- Closes a drone's body from below against rain (IP43, -10 to 50 °C); 300 a year.
- Datum: body centre at arm-axis height, z up, nose toward -y.
- Top cover: 0.8 mm foam joint at z = 0, M3 screws from below at (±107, ±72).
- Four 28 mm arms leave at 45°. Their grommets have a 35 mm groove for a 2 mm panel, its outer face 137.5 from the centre.
- Frame underside: z = -18. Four 7 mm hangers drop from it, 57 out on the x and y axes, with 11 mm shoulders at z = -55.
- Leg sockets, 21 × 130, lean out 16° from x = ±104 at z = -18. A 2 mm foam strip round each closes its gap to the shell.
- Fan, 40 mm square, at (0, 92), with two screws at ±(16, 16) from its centre. Between fan and belly lies a mesh with 0.3 mm openings.
- Nose grille: air area 86 × 25 at z = -27, screws at x = ±54, z = -46. Behind it sit a mesh with 0.3 mm openings and a rain baffle.
- Lead holes: 8 mm at (±18, -18) and (46, -78), 16 mm at (-18, 18). Pressure port: 3 mm at (-44, -36).
- Battery deck below: z = -70.

So many openings and standing bosses in one rainproof skin call for an injection moulding. I use PC-ABS with a 2 mm wall.

The belly lies at z = -55, on the hangers' shoulders. Four bosses rise 37 mm from it to the frame, so the hangers clamp the shell and it needs no frame screws of its own.

The part draws along z. Nose, tail and sides have 2° of draft and the arm faces 3°. The nose intake faces sideways and needs a slide in the mould. Its edges flare outward at 45°.

Each arm opening is half of a 34.2 mm circle, open at the seam. The two shell halves close on the 35 mm grommet and squeeze it by 0.8 mm. The cover screws sit in wells with a 3.4 mm seat at the top. Six slots, 3.5 mm wide, let the fan blow out through the belly. Lead holes are thinned locally to 1.5 mm for their grommets.

The model, in CadQuery:

```python
"""Lower shell."""

import math
import cadquery as cq

ARM_ANGLES = (-45, 45, 135, -135)
M3_CLEAR = 3.4
SHELL_X, SHELL_Y, CORNER_R, WALL = 121, 127, 138, 2
DRAFT = 2
ARM_FACE_LEAN = 3
CORNER_ROUND = 8
EDGE_ROUND = 4
SEAM = 0.4
BELLY_Z, BELLY_X, CHINE_Z = -55, 64, -21
GROMMET_HOLE = 34.2
COVER_SCREW_AT = (107, 72)
SHELL_BOSS_D = 9
BOSS_SEAT = 3
VENT_W, VENT_H, VENT_Z, VENT_SCREW_X, VENT_SCREW_Z = 96, 32, -27, 54, -46
LEG_WINDOW = (96.8, 117.6, 66.2, 9.4)  # from x, to x, half length, corner
LEAD_HOLES, LEAD_HOLE_D, LEAD_PANEL_T = ((-18, -18), (18, -18)), 8, 1.5
PAIR_HOLE_AT, PAIR_HOLE_D, GIMBAL_LEAD_AT = (-18, 18), 16, (46, -78)  # both battery leads share one hole
STATIC_AT = (-44, -36)
STATIC_D = 3
FAN_Y = 92
FAN_PITCH = 32
FAN_BORE = 37.4
OUTLET_W = 3.5
OUTLET_PITCH = 5.5
OUTLET_SLOTS = 6
PLATE_T = 2
CLAMP_H = 16
HANGER_R = 57
HANGER_STEM_D = 7
HANGER_D = 11
HANGERS = ((HANGER_R, 0), (0, HANGER_R), (-HANGER_R, 0), (0, -HANGER_R))
TAN_DRAFT = math.tan(math.radians(DRAFT))
FRAME_UNDER = -CLAMP_H - PLATE_T
BELLY_SLOPE = math.atan2(CHINE_Z - BELLY_Z, SHELL_X - BELLY_X)


def polar(r, angle):
    return r * math.cos(math.radians(angle)), r * math.sin(math.radians(angle))


def four(x, y):
    return [(x, y), (-x, y), (-x, -y), (x, -y)]


def mirrored(half):
    """The whole of an outline that is symmetric about the y axis."""
    return [*half, *[(-x, y) for x, y in reversed(half) if x]]


def rounded_rect(width, height, radius):
    return cq.Sketch().rect(width, height).vertices().fillet(radius)


def rounds(d, z0, z1, spots=((0, 0),), plane="XY"):
    """Bosses or holes, square to a plane."""
    return cq.Workplane(plane).workplane(offset=z0).pushPoints(spots).circle(d / 2).extrude(z1 - z0)


def cones(d0, d1, z0, z1, spots=((0, 0),)):
    solids = [cq.Solid.makeCone(d0 / 2, d1 / 2, z1 - z0, cq.Vector(x, y, z0)) for x, y in spots]
    return cq.Workplane(obj=cq.Compound.makeCompound(solids))


def octagon(x, y, r):
    side = r * math.sqrt(2)
    return mirrored([(side - y, -y), (x, x - side), (x, side - x), (side - y, y)])


def tub(z0, z1, inset, lean):
    """The plan of the shell, drawn in from the seam: nose, tail and sides by lean, the arm faces by their own."""
    rims = []
    for z in (z0, z1):
        flat, corner = (inset + abs(z) * math.tan(math.radians(angle)) for angle in (lean, ARM_FACE_LEAN))
        points = octagon(SHELL_X - flat, SHELL_Y - flat, CORNER_R - corner)
        rims.append(cq.Wire.makePolygon([cq.Vector(x, y, z) for x, y in points], close=True))
    body = cq.Workplane(obj=cq.Solid.makeLoft(rims, True))
    return body.edges().filter(lambda e: e.BoundingBox().zlen > 1).fillet(CORNER_ROUND - inset)


def shell_body(inset):
    x, z = BELLY_X - inset * math.tan(BELLY_SLOPE / 2), BELLY_Z + inset
    points = mirrored([(x, z), (x + 70, z + 70 * math.tan(BELLY_SLOPE)), (x + 70, 5)])
    keel = cq.Sketch().polygon([*points, points[0]]).vertices("<Y").fillet(CORNER_ROUND - inset)
    body = (
        cq.Workplane("XZ", origin=(0, SHELL_Y + 5, 0))
        .placeSketch(keel)
        .extrude(2 * (SHELL_Y + 5))
        .intersect(tub(-SEAM if not inset else 0, BELLY_Z - 5, inset, DRAFT))
    )
    under = body.faces().filter(lambda f: f.normalAt().z < -0.7).vals()
    edges = [e for f in under for e in f.Edges()]
    rim = [e for e in edges if sum(e.isSame(o) for o in edges) == 1]
    return body.newObject(rim).fillet(EDGE_ROUND - 1 - inset)


def arm_holes():
    holes = cq.Workplane()
    for angle in ARM_ANGLES:
        plane = cq.Plane(origin=(0, 0, 0), xDir=(0, 0, 1), normal=(*polar(1, angle), 0))
        holes = holes.union(rounds(GROMMET_HOLE, CORNER_R - 8, CORNER_R + 2, plane=plane))
    return holes


NOSE = cq.Plane(origin=(0, -SHELL_Y, 0), xDir=(1, 0, 0), normal=(0, -1, -TAN_DRAFT))  # outer face of the nose, v is up
VENT_SCREWS = [(x, VENT_SCREW_Z) for x in (-VENT_SCREW_X, VENT_SCREW_X)]


def shell_bosses():
    return (
        cones(SHELL_BOSS_D + 0.8, SHELL_BOSS_D, -36, 0, four(*COVER_SCREW_AT))
        .union(cones(HANGER_D + 0.4, HANGER_D - 0.6, BELLY_Z, FRAME_UNDER, HANGERS))
        .intersect(shell_body(WALL / 2))
        .union(rounds(SHELL_BOSS_D, 0, SEAM, four(*COVER_SCREW_AT)))
    )


FAN_SCREWS = [(s * FAN_PITCH / 2, FAN_Y + s * FAN_PITCH / 2) for s in (-1, 1)]


def shell_openings():
    """What opens toward the underside: screw wells, leg windows, the air outlet, hanger and lead holes."""
    holes = (
        cones(7, 6.2, -40, -BOSS_SEAT, four(*COVER_SCREW_AT))
        .union(rounds(M3_CLEAR, -BOSS_SEAT, SEAM, four(*COVER_SCREW_AT)))
        .union(cones(HANGER_STEM_D + 1.1, HANGER_STEM_D + 0.3, BELLY_Z - 1, FRAME_UNDER, HANGERS))
    )
    for d, spots in ((LEAD_HOLE_D, [*LEAD_HOLES, GIMBAL_LEAD_AT]), (PAIR_HOLE_D, [PAIR_HOLE_AT])):
        holes = holes.union(rounds(d, BELLY_Z - 1, BELLY_Z + WALL, spots))
        holes = holes.union(cones(d + 8, d + 7, BELLY_Z, BELLY_Z + WALL - LEAD_PANEL_T, spots))
    for d, spots in ((STATIC_D, [STATIC_AT]), (M3_CLEAR, FAN_SCREWS)):
        holes = holes.union(rounds(d, BELLY_Z - 1, BELLY_Z + WALL, spots))
    for i in range(OUTLET_SLOTS):
        x = (i - (OUTLET_SLOTS - 1) / 2) * OUTLET_PITCH
        length = round(math.sqrt(FAN_BORE**2 - 4 * x**2)) - 1
        holes = holes.union(cq.Workplane(origin=(x, FAN_Y, BELLY_Z)).slot2D(length, OUTLET_W, 90).extrude(WALL))
    x0, x1, y, corner = LEG_WINDOW
    window = rounded_rect(x1 - x0 + 1, 2 * y + 1, corner)
    for x in ((x0 + x1) / 2, -(x0 + x1) / 2):
        holes = holes.union(cq.Workplane(origin=(x, 0, -42)).placeSketch(window).extrude(24, taper=1))
    return holes


def vent_opening():
    return (
        cq.Workplane(NOSE)
        .workplane(offset=-WALL)
        .center(0, VENT_Z)
        .placeSketch(rounded_rect(VENT_W - 4, VENT_H - 4, 1.5))
        .extrude(WALL + 1, taper=-45)
        .union(rounds(M3_CLEAR, -WALL, 1, VENT_SCREWS, plane=NOSE))
    )


result = (
    shell_body(0)
    .cut(shell_body(WALL))
    .union(shell_bosses())
    .cut(shell_openings())
    .cut(vent_opening())
    .cut(arm_holes())
)
```
